Mounting panel for 15 kg of switchgear, valves and a circuit card. Datum: its centre; u right, v up.

- Hangs on two 100 mm columns, M6 at (±655, ±220); no wider than their outer faces, 1,410 mm. The back isn't reachable afterwards.
- Rails at v = 125 and −85, cable ducts at v = 220, 30 and −205: M4 at u = 0 and ±390.
- M5 points: valves (−555, 0), (−445, 0), (−595, ±52); earth (−560, −170).
- Card on M3 spacers: u = 449 and 631 at v = 208, 110, 38, −34, −106, −178; also (506, 208) and (468, −208).
- Mains enters from below through an M25 gland at u = 420, 32 mm in front of the face.
- Bare metal contact for earth; 30 a year.

No nut can be held behind the panel once it hangs, so every thread is fixed in the sheet: 15 holes of 6.1 mm for M4 rivet nuts, five of 6.4 mm for M5 clinch nuts, and 14 of 4.2 mm for pressed-in card spacers. All are cut with the outline by laser, and the press-fit holes are reamed.

The sheet is 2 mm galvanised DX51D. It needs no paint, so the earth screw meets metal.

A flat sheet would flex over the 1,310 mm between its columns. The lower edge is therefore folded forward to 60 mm and the upper one to 20 mm. The lower flange also holds the 25.5 mm gland hole. The panel measures 1,380 × 528 mm over the folds, inside the columns' outer faces.

The part in FreeCAD (millimetres):

```python
"""Electrical panel."""

import math

import FreeCAD as App
import Part
from FreeCAD import Vector

CLEARANCE = {3: 3.4, 4: 4.5, 5: 5.5, 6: 6.6, 8: 9, 10: 11, 12: 13.5}
RIVET_NUT = {4: (6.1, 10), 5: (7.1, 11), 6: (9.1, 14), 8: (11.1, 16), 12: (16.1, 22)}  # hole and length, by thread
COLUMN_X = 655
PANEL, PANEL_T, PANEL_SCREW_V = (1380, 520), 2, 220
DIN_V = (125, -85)
DUCT_V = (220, 30, -205)
DIN_SCREWS = (-390, 0, 390)
CARD_U = 540
CARD_HOLE = (208, 91)
CARD_COLUMNS = [36 * k - 128 for k in range(10)]  # eight channels between two earthing relays
RELAY_Y = -15
RELAY_TERMINAL_Y = {1: 62, -1: -58}
CLINCH_HOLE = 6.4
VALVES_AT, VALVE_SCREW, GLAND_U, EARTH_AT = (-500, 0), 55, 420, (-560, -170)
DUMP_VALVE_AT = (-612, 0)
DUMP_VALVE_SCREWS = [(17, 52), (17, -52)]
Y, Z = Vector(0, 1, 0), Vector(0, 0, 1)
SIGNS = (-1, 1)


def mid(span):
    return (span[0] + span[1]) / 2


def corners(x, y, z=0):
    return [(i * x, j * y, z) for i in SIGNS for j in SIGNS]


def holes(d, points, way, depth):
    """Holes from each point along a way; a tapped one is at its major diameter."""
    return [Part.makeCylinder(d / 2, depth, Vector(*p), way) for p in points]


def fold(x, y, side, length, t):
    """Profile edges, in the plane at x, of a flange folded up from the sheet's edge at side * y.
    The inside radius is the sheet's thickness; the length is that of the straight leg."""
    edges, tips = [], []
    for r in (t, 2 * t):
        start = Vector(x, side * y, t - r)
        half = Vector(x, side * (y + r * math.sqrt(0.5)), t - r * math.sqrt(0.5))
        end = Vector(x, side * (y + r), t)
        tip = end + Z * length
        edges += [Part.Arc(start, half, end).toShape(), Part.makeLine(end, tip)]
        tips.append(tip)
    return edges + [Part.makeLine(*tips)]


CARD_POSTS_X = [-CARD_HOLE[0], *map(mid, zip(CARD_COLUMNS[::2], CARD_COLUMNS[1::2]))]  # a post beside each pair of terminals
CARD_HOLES = [(x, s * CARD_HOLE[1], 0) for x in CARD_POSTS_X for s in SIGNS] + [(-CARD_HOLE[0], RELAY_Y - 19, 0), (CARD_HOLE[0], RELAY_TERMINAL_Y[-1] - 14, 0)]
STANDOFFS = [(CARD_U + y, -x, 0) for x, y, _ in CARD_HOLES]  # the card stands on end, with its 24 V side up
VALVE_NUTS = [(VALVES_AT[0] + s * VALVE_SCREW, VALVES_AT[1], 0) for s in SIGNS]
DUMP_VALVE_NUTS = [(DUMP_VALVE_AT[0] + u, DUMP_VALVE_AT[1] + v, 0) for u, v in DUMP_VALVE_SCREWS]
PANEL_NUTS = [*VALVE_NUTS, *DUMP_VALVE_NUTS, (*EARTH_AT, 0)]
NUTS = [(4, [(u, v, 0) for u in DIN_SCREWS for v in DIN_V + DUCT_V], -Z)]  # rivet nuts: thread, places on the outside, way in

x, y = PANEL[0] / 2, PANEL[1] / 2
profile = [Part.makeLine(Vector(-x, -y, z), Vector(-x, y, z)) for z in (0, -PANEL_T)]
profile += fold(-x, y, -1, 56, PANEL_T)
profile += fold(-x, y, 1, 16, PANEL_T)
piece = Part.Face(Part.Wire(Part.sortEdges(profile)[0])).extrude(Vector(PANEL[0], 0, 0))

cuts = holes(CLEARANCE[6], corners(COLUMN_X, PANEL_SCREW_V), -Z, PANEL_T)
for d, points, way in NUTS:
    cuts += holes(RIVET_NUT[d][0], points, way, PANEL_T)
cuts += holes(CLINCH_HOLE, PANEL_NUTS, -Z, PANEL_T)
cuts += holes(4.2, STANDOFFS, -Z, PANEL_T)
cuts += holes(25.5, [(GLAND_U, -y - 2 * PANEL_T, 32)], Y, PANEL_T)

result = piece.cut(cuts)
Part.show(result)
```
